The ends of a crawler's crossbeams are open boxes that would fill with mud and water. Please close them. There are four per machine, 480 a year.

Each opening slopes at 33 degrees. It starts on the flat roof of the track frame and rises 73 to the beam's top face, which is 134 along the slope. Its two side walls are 10 thick, with their outer faces 150 apart, and the beam's upper edges are rounded to 16. The closure lies on them and is fixed for good all round, and it has to keep water out.

The machine above stands on the beam's top face, so nothing may rise above that face. The side walls carry the beam's load, and the closure has none beyond mud and the odd stone.

This is a lid, so it can be thin: 6 mm S355, laser cut, tumbled and welded round its edge.

Its width is 146, 2 short of the beam's face on each side. It rests on 8 of each wall's 10 mm and leaves a ledge for the weld.

The length follows from the rule about the top face. A plate covering the full 134 would stand about 5 proud there, because its own thickness adds 6 x cos 33. At 124 long, its highest corner is 124 x sin 33 + 6 x cos 33 = 72.6 above the roof, just under the 73 allowed. The 10 mm left at the top takes the closing weld, which is ground if it stands up. The two upper corners are rounded to 10, which keeps them inside the beam's rounded edges.

The part in CadQuery (millimetres):

```python
"""Beam cap."""

import cadquery as cq

BEAM_WALL = 10
CAP_T, CAP_L, CAP_W = 6, 124, 146

result = (
    cq.Workplane("XY")
    .box(CAP_L, CAP_W, CAP_T, centered=(False, True, False))
    .translate((-CAP_L, 0, 0))
    .edges("|Z and <X")
    .fillet(BEAM_WALL)
)
```
